Vapour bottles are screwed to two ports that stand out through an instrument's sheet wall. The ports are welded to a valve block behind, which must feel neither the spanner nor the bottle. This part, used three to a port, holds the port against the wall.
- The port has a hexagon 15.9 mm across flats, from 3.3 to 9.8 mm outside the wall, with one pair of flats facing sideways. It passes through a 21 mm hole.
- Three M4 nuts sit in the wall, on an 18 mm radius round the port's axis, 120° apart. One points away from the other port.
- Toward the other port, a 7.6 mm screw head lies 21.5 mm from the axis.
- The bottle's nut begins 13.5 mm outside the wall.
- A full bottle with fittings, 0.4 kg, hangs 47 mm out. Its nut is tightened by hand with a spanner.
- The port may reach 180 °C.
- 240 a year.

A hexagon in a cut hole always has some play, and the spanner would use it to twist the welds. Three loose plates to a port can remove it. Each has a three-sided hole whose sides stand 8.05 mm from the axis, 0.1 mm off the flats. Turned by about 1.3° it touches them. Plates turned in opposite senses and then clamped hold the port both ways.

Round 5 mm screw holes allow an M4 screw 0.5 mm on the 18 mm radius, or 1.6°, and leave only 0.3° over. A hole side 0.03 mm further out uses that up, and laser cutting holds only about 0.1 mm, so a plate may stop at its screws before it touches, and the spanner then twists the welds. So the screws pass through slots, 5 mm wide and 8 mm long, with their length square to the radius. They allow 2 mm either way, or 6.4°. A hole 0.1 mm too wide across on a hexagon 0.1 mm too small needs 2.6°. The valve block has 0.25 mm of play on each of its own two screws, 50 mm apart, and can turn on them by 0.6°. The plates' outermost screw, 64.5 mm from the block's middle, then stands 0.65 mm off along its slot, which takes 2.1° more. That leaves 1.7° for a port welded on askew. At least 2.7 mm of metal stays round each slot, and the screws' 8 mm heads bear on both its sides.

Each plate is 3 mm thick. The first mostly fills the gap behind the hexagon; the other two grip 5.7 mm of it. The stack of 9 mm leaves room for screw heads before the bottle's nut.

The outline is a triangle with 6.5 mm corners round the screws, so 4 mm of metal lies outside each slot. Its flat side lies 15.5 mm from the axis and clears the neighbouring screw head by 2.2 mm.

Laser-cut 304, tumbled and passivated, needs no paint for a spanner to scrape.

The model, in FreeCAD:

```python
"""Port plate. The stack takes the port's hexagon on three flats, and so the spanner's torque and the bottle's weight.
Its plates are turned against the flats in opposite senses before the screws are tightened."""

import FreeCAD as App
import Part
from FreeCAD import Vector
from math import cos, radians, sin

WIDE = {3: 3.8, 4: 5}  # wide clearance, by thread size: the width of the screws' slots
SCREW_SLOT = 8  # long enough for the plate to turn until it touches the flats
PLATE_CIRCLE = 18
PLATE_CORNER = 6.5
PLATE_THICK = 3
PLATE_JAWS = 16.1
JAW_CORNER = 5


def polar(radius, angle):
    return Vector(radius * cos(radians(angle)), radius * sin(radians(angle)), 0)


def circle_of(count, radius, start=0):
    return [polar(radius, start + 360 * k / count) for k in range(count)]


def triangle(across, corner):
    """Equal sides round a circle, with rounded corners, one of them along x."""
    arcs = []
    for k, centre in enumerate(circle_of(3, across - 2 * corner)):
        arcs.append([centre + polar(corner, 120 * k + turn) for turn in (-60, 0, 60)])
    edges = []
    for k, arc in enumerate(arcs):
        edges.append(Part.Arc(*arc).toShape())
        edges.append(Part.LineSegment(arc[2], arcs[(k + 1) % 3][0]).toShape())
    return Part.Face(Part.Wire(edges))


def slot(wide, long, radius, angle):
    """A slot with round ends, its length square to the radius."""
    centre, out = polar(radius, angle), polar(wide / 2, angle)
    end, tip = polar((long - wide) / 2, angle + 90), polar(long / 2, angle + 90)
    arcs = [[centre + end + out, centre + tip, centre + end - out],
            [centre - end - out, centre - tip, centre - end + out]]
    edges = []
    for k, arc in enumerate(arcs):
        edges.append(Part.Arc(*arc).toShape())
        edges.append(Part.LineSegment(arc[2], arcs[1 - k][0]).toShape())
    return Part.Face(Part.Wire(edges))


up = Vector(0, 0, PLATE_THICK)
plate = triangle(PLATE_CIRCLE + 2 * PLATE_CORNER, PLATE_CORNER).extrude(up)
plate = plate.cut(triangle(PLATE_JAWS, JAW_CORNER).extrude(up))
for angle in (0, 120, 240):
    plate = plate.cut(slot(WIDE[4], SCREW_SLOT, PLATE_CIRCLE, angle).extrude(up))

result = plate
Part.show(result)
```
